Each end cap of our boat steering cylinder needs a plain bearing for the rod: two per cylinder, 6,000 a year.

The rod is hard-chromed to 12 f7 and slides 150 mm at hand-steering speed in light mineral oil. The bearing's running bore should be 12 H7 once it is in place. The cap is aluminium. Its seat is 15 H7, and from the inner end of the cap there is a short lead-in cone, 6 mm of seat and then a rib with a 13 mm hole. An oil port opens just before the cone and must stay clear.

Side load is small, from friction in the cylinder's end joints; allow 50 N. Nothing else holds the bearing, and it must not creep out of the cap.

Phosphor bronze runs well on hard chrome in oil, and at 50 N the pressure is under 1 MPa, so a short bush is enough. I make it 6 mm long to fill the seat from cone to rib; the rib sets its depth and the port stays open.

With nothing else to hold it, the bush is a press fit: 15.05 mm outside, 0.05 mm over the seat. Pressing squeezes the thin 1.5 mm wall inward, so the bore is turned to 12.03 mm and is expected to close to 12 H7. That saves reaming in the cap, and leaves 0.02 to 0.05 mm of running clearance on the rod.

It is turned from bar, with bore and outside cut in one chucking so that they share an axis. Both ends have 0.3 mm chamfers inside and out, which start the press and keep a sharp edge off the chrome.

The model, in OpenSCAD:

```openscad
// Rod bush.

$fn = 96;

FINE_EDGE = 0.3;
BUSH_SEAT_D = 15;
BUSH_L = 6;
BUSH_PRESS = 0.05;
BUSH_CLOSE = 0.03;  // its bore closes to H7 when it is pressed in
ROD_SIZE = 12;
BUSH_D = BUSH_SEAT_D + BUSH_PRESS;
BUSH_BORE = ROD_SIZE + BUSH_CLOSE;

module rod_bush() {
    ri = BUSH_BORE / 2;
    ro = BUSH_D / 2;

    rotate_extrude()
        polygon([
            [ri + FINE_EDGE, 0],
            [ro - FINE_EDGE, 0],
            [ro, FINE_EDGE],
            [ro, BUSH_L - FINE_EDGE],
            [ro - FINE_EDGE, BUSH_L],
            [ri + FINE_EDGE, BUSH_L],
            [ri, BUSH_L - FINE_EDGE],
            [ri, FINE_EDGE]
        ]);
}

rod_bush();
```
